- The handle on a chainsaw's starter rope, pulled by four gloved fingers, with a bar at least 75 mm wide.
- Datum: rope axis, and the cover's flat end wall on which the handle stops.
- End wall: a steel eyelet, 8.3 mm across, stands 0.46 mm proud round the rope.
- Tunnel in the cover round the axis: 14.8 mm wide at the end wall, 17.5 mm at 16 mm out.
- Cover face behind the fingers: 20.5 mm from the axis at 57.5 mm out, diverging by 15°.
- Rope: 3 mm polyamide, ending in a stopper knot 8.2 mm across that must be hidden yet reachable for renewal.
- Load: 300 N between fingers and knot. The spring snaps the handle home.
- Cold to −20 °C, petrol, oil.
- Yearly need: 100,000.

Fingers pull on a bar and the rope pulls on a knot, so the handle is a T with a hollow stem. Unfilled PA6 is tough enough for the snap home and for frost. It is moulded along the rope axis, which leaves the bar an open trough with walls of 2 to 2.8 mm and four ribs; the knot goes in from there.

The stem starts at 13 mm, to enter the 14.8 mm tunnel. Its flat shoulder has a funnel 9.6 mm wide that clears the eyelet. The knot sits in a 9 mm well on a floor 5 mm up. The stem wall round it sees about 300 / 72 = 4 MPa.

The bar is 86 mm wide and 16 mm thick, and ends 72.5 mm out. Half the pull on each arm gives about 150 × 21.5 / 460 = 7 MPa in its two side walls, each 24 mm deep and about 2.4 mm thick. Roughly 12 mm remains to the cover: room for fingertips, which is the weak point with gloves.

The model, in FreeCAD:

```python
"""Grip."""

import math

import FreeCAD as App
import Part
from FreeCAD import Vector

WALL = 2.5
ROPE_HOLE = 3.6
GRIP_W, GRIP_T, BAR_LOW, BAR_MID, GRIP_TOP, GRIP_CROWN = 86, 16, 48.5, 57.5, 72.5, 4.5
GRIP_END_BOW, GRIP_EDGE_R = 2.5, 0.8
NECK_D, FUNNEL_D, KNOT_SEAT, KNOT_WELL_D, GRIP_RIBS = 13, 9.6, 5, 9, (-37, -14, 14, 37)


def outline(corners, rounded, r):
    """A face in the XZ plane from its corners (x, z), those at the indices in rounded with radius r.

    The first corner stays sharp.
    """
    points = [Vector(x, 0, z) for x, z in corners]
    edges = []
    last = points[0]
    for i in range(1, len(points)):
        corner = points[i]
        if i in rounded:
            back = (points[i - 1] - corner).normalize()
            ahead = (points[(i + 1) % len(points)] - corner).normalize()
            half_angle = back.getAngle(ahead) / 2
            reach = r / math.tan(half_angle)
            start, end = corner + back * reach, corner + ahead * reach
            middle = corner + (back + ahead).normalize() * (r / math.sin(half_angle) - r)
            edges.append(Part.LineSegment(last, start).toShape())
            edges.append(Part.Arc(start, middle, end).toShape())
            last = end
        else:
            edges.append(Part.LineSegment(last, corner).toShape())
            last = corner
    edges.append(Part.LineSegment(last, points[0]).toShape())
    return Part.Face(Part.Wire(edges))


def turned(corners, rounded, r):
    """A solid about z from the corners (r, z) of its section, some of them rounded."""
    return outline(corners, rounded, r).revolve(Vector(0, 0, 0), Vector(0, 0, 1), 360)


def grip_outside():
    """A T whose bar is widest at BAR_MID."""
    half, side = GRIP_W / 2, GRIP_T / 2
    section = outline(
        [
            (-side, BAR_MID), (0.5 - side, BAR_LOW), (side - 0.5, BAR_LOW), (side, BAR_MID),
            (side - 0.5, GRIP_TOP + 1), (0.5 - side, GRIP_TOP + 1),
        ],
        (1, 2),
        6.5,
    )
    end, high, low = half - GRIP_END_BOW, GRIP_TOP - GRIP_CROWN, 2 * BAR_MID - GRIP_TOP + GRIP_CROWN
    top_right, top_left = Vector(-GRIP_T, end, high), Vector(-GRIP_T, -end, high)
    low_right, low_left = Vector(-GRIP_T, end, low), Vector(-GRIP_T, -end, low)
    profile = Part.Face(Part.Wire([
        Part.Arc(top_right, Vector(-GRIP_T, 0, GRIP_TOP), top_left).toShape(),
        Part.Arc(top_left, Vector(-GRIP_T, -half, BAR_MID), low_left).toShape(),
        Part.LineSegment(low_left, low_right).toShape(),
        Part.Arc(low_right, Vector(-GRIP_T, half, BAR_MID), top_right).toShape(),
    ])).extrude(Vector(2 * GRIP_T, 0, 0))
    neck = turned(
        [(0, KNOT_SEAT / 2), (ROPE_HOLE / 2, KNOT_SEAT / 2), (FUNNEL_D / 2, 0), (NECK_D / 2, 0),
         (side - 0.7, BAR_MID - 2), (0, BAR_MID - 2)],
        (3,),
        0.3,
    )
    section.translate(Vector(0, half + 1, 0))
    bar = section.extrude(Vector(0, -2 * (half + 1), 0)).common(profile)
    # All edges but the straight ones along y
    edges = [
        e for e in bar.Edges
        if not (isinstance(e.Curve, Part.Line) and abs(e.Curve.Direction.y) > 0.999)
    ]
    return bar.makeFillet(GRIP_EDGE_R, edges).fuse(neck).removeSplitter()


inner = GRIP_T / 2 - WALL
trough_section = outline(
    [
        (-inner, GRIP_TOP + 1), (0.4 - inner, BAR_LOW + WALL), (inner - 0.4, BAR_LOW + WALL),
        (inner, GRIP_TOP + 1),
    ],
    (1, 2),
    4,
)
trough_section.translate(Vector(0, GRIP_W, 0))
trough = trough_section.extrude(Vector(0, -2 * GRIP_W, 0))

# The ribs widen downward by 1 degree a side
rib_top = 1.6 / 2
rib_foot = rib_top + (GRIP_TOP + 1 - BAR_LOW) * math.tan(math.radians(1))
for y in GRIP_RIBS:
    rib = Part.Face(Part.makePolygon([
        Vector(-GRIP_T, y - rib_foot, BAR_LOW),
        Vector(-GRIP_T, y + rib_foot, BAR_LOW),
        Vector(-GRIP_T, y + rib_top, GRIP_TOP + 1),
        Vector(-GRIP_T, y - rib_top, GRIP_TOP + 1),
        Vector(-GRIP_T, y - rib_foot, BAR_LOW),
    ])).extrude(Vector(2 * GRIP_T, 0, 0))
    trough = trough.cut(rib)

# The rope's hole and the knot's well
well = turned(
    [(0, 0), (ROPE_HOLE / 2, 0), (ROPE_HOLE / 2, KNOT_SEAT), (KNOT_WELL_D / 2, KNOT_SEAT + 0.3),
     (inner - 0.4, BAR_MID), (0, BAR_MID)],
    (2, 3),
    0.8,
)

result = grip_outside().cut(trough).cut(well).removeSplitter()
Part.show(result)
```
